This plate closes the top of an upright lift channel and carries its motor. Measure x from the channel's back, y from its middle, and z from its upper end.

The channel is 107 mm wide. Its 12 mm floor has M5 threads in the end face at x = 6, y = -44 and -22; its side walls reach x = 28. The servo stands upright with its shaft down, on the axis x = 36, y = 17. It has a 60 mm square flange, a 50 mm pilot 2.5 mm high, and holes for M5 on a 70 mm circle at 45 degrees, through 8 mm. It weighs 1.4 kg and gives up to 1.9 N m. A 30 mm coupling starts 15 mm below its flange and turns freely.

The lift rides on a carriage that moves at 500 mm/s. We need 120 a year.

The load is small; what counts is that the motor stands in line with the screw below. The plate is milled from aluminium, so that the 50 mm pilot bore and the screw holes are cut in one setting. That alone doesn't bring the motor into line: the M5 fixing screws have 0.25 mm of play all round in their 5.5 mm holes, and the motor's axis, off to one side of them, can stray further. So before they are tightened, and before the motor goes on, the pilot bore is set true to the screw below with a dial gauge that turns with that screw.

It is 10 mm thick. That gives the M5 motor screws, which enter 8 mm, a full thread, and leaves 5 mm above the coupling. The outline is 107 mm wide like the channel and 68 mm deep, 2 mm beyond the motor's front.

The motor covers one side of the channel's end, so both fixing screws sit on the other, where a key can reach them. At 22 mm apart they see 1.9 N m / 22 mm = 86 N. The motor's weight lies 8 mm in front of the side walls, which the screws hold down with ease.

CAD program (CadQuery, mm):

```python
"""Lift motor plate. Here z runs up from the channel's lower end; its upper end, on which the plate lies, is at z = 216."""

import cadquery as cq

CLEARANCE = {5: 5.5}  # ISO 273, medium

# Lift servo, 200 W with brake
MOTOR_PILOT = 50
MOTOR_CIRCLE = 70
MOTOR_SCREW = 5

SCREW_H = 24
MOTOR_PLATE_T = 10
LIFT_L = 216
LIFT_W = 107
LIFT_FLOOR = 12
LIFT_SCREW_Y = 17

plate = (
    cq.Workplane("XY", origin=(0, 0, LIFT_L))
    .box(68, LIFT_W, MOTOR_PLATE_T, centered=(False, True, False))
    .edges("|Z")
    .fillet(2)
)

# The pilot bore and the tapped holes for the motor, through the plate
motor_seat = (
    cq.Workplane("XY", origin=(LIFT_FLOOR + SCREW_H, LIFT_SCREW_Y, LIFT_L))
    .circle(MOTOR_PILOT / 2)
    .polarArray(MOTOR_CIRCLE / 2, 45, 360, 4)
    .circle(MOTOR_SCREW / 2)
    .extrude(MOTOR_PLATE_T)
)

# Clearance holes for the bolts into the channel's upper end
top_bolts = (
    cq.Workplane("XY", origin=(0, 0, LIFT_L))
    .pushPoints([(LIFT_FLOOR / 2, y) for y in (-44, -22)])
    .circle(CLEARANCE[5] / 2)
    .extrude(MOTOR_PLATE_T)
)

result = plate.cut(motor_seat).cut(top_bolts)
```
